A 583 kg mower is lifted by four upright slings, and the two rear ones hook into eyes on the uprights of its rear hoop. Design that eye, 600 a year. It joins the flat rear face of a 40 mm wide box-section upright, 12 mm outboard of its centreline. An M10 nut, turned with a socket of 24 mm outside diameter, sits on the same face on the centreline; from the nut's axis upward the face is free for 101 mm. The hook needs a 25 mm opening. In the worst case two diagonal slings carry the whole machine, 2.9 kN upward on one eye. It stands outdoors.

The pull lies in the plane of a plate set on edge, so a flat plate does the job. It is laser-cut from 8 mm S235, which welds readily to the upright.

The hole is 28 mm, 42 mm behind the upright and 82 mm above the nut. The thinnest steel round it is 12.6 mm. Shear above the hole is 2,900 / (2 × 12.6 × 8) = 14 MPa.

The welded edge is 84 mm long. The sling's lever of 42 mm bends it with 122 N m, which gives 13 MPa over the plate's section. The 8 mm is thus generous for an upright pull, and leaves something for a sling that hangs a little askew.

The edge starts 16 mm above the nut's axis and the underside stays at that height for most of the first 70 mm, so the socket reaches the nut. A tail runs on to 150 mm behind the upright. Its underside is only 4 mm above the nut's axis and its near face 8 mm outboard of it, so a socket of 12 mm radius pushed straight in from behind strikes it. Hold the socket 5 mm inboard until it is past the tail, then set it on the nut.

The part in OpenSCAD (millimetres):

```openscad
/*
Hoop eye.

y = 0 is the upright's rear face, and y points to the rear. z counts from the ground: the nut's axis is at z = 672.
x = 0 is the middle of the plate's thickness.
*/

$fn = 96;

END_T = 8;

function unit(v) = v / norm(v);

// The arc that rounds the corner at spot, between the points before and after it.
function corner(before, spot, after, r) =
    let (
        back = unit(before - spot),
        on = unit(after - spot),
        turn = atan2(cross(-back, on), -back * on),
        reach = r * tan(abs(turn) / 2),
        inward = sign(turn) * [back[1], -back[0]],
        centre = spot + back * reach + inward * r,
        start = atan2(-inward[1], -inward[0]),
        steps = ceil(abs(turn) / 360 * $fn)
    )
    [for (i = [0 : steps])
        let (a = start + turn * i / steps)
        centre + r * [cos(a), sin(a)]];

// Closed outline through the points [u, v] or [u, v, corner radius], with their corners rounded.
module outline(points) {
    n = len(points);
    spots = [for (p = points) [p[0], p[1]]];
    polygon([
        for (k = [0 : n - 1])
            each len(points[k]) < 3
                ? [spots[k]]
                : corner(spots[(k + n - 1) % n], spots[k], spots[(k + 1) % n], points[k][2])
    ]);
}

module holes(points, d) {
    for (p = points)
        translate(p) circle(d = d);
}

module plate() {
    rotate([90, 0, 90])
        linear_extrude(height = END_T, center = true)
            difference() {
                outline([[0, 688], [70, 688, 10], [90, 676, 10], [150, 676, 8],
                         [150, 716, 8], [72, 722, 10], [72, 788, 30], [0, 772]]);
                holes([[42, 754]], 28);
            }
}

plate();
```
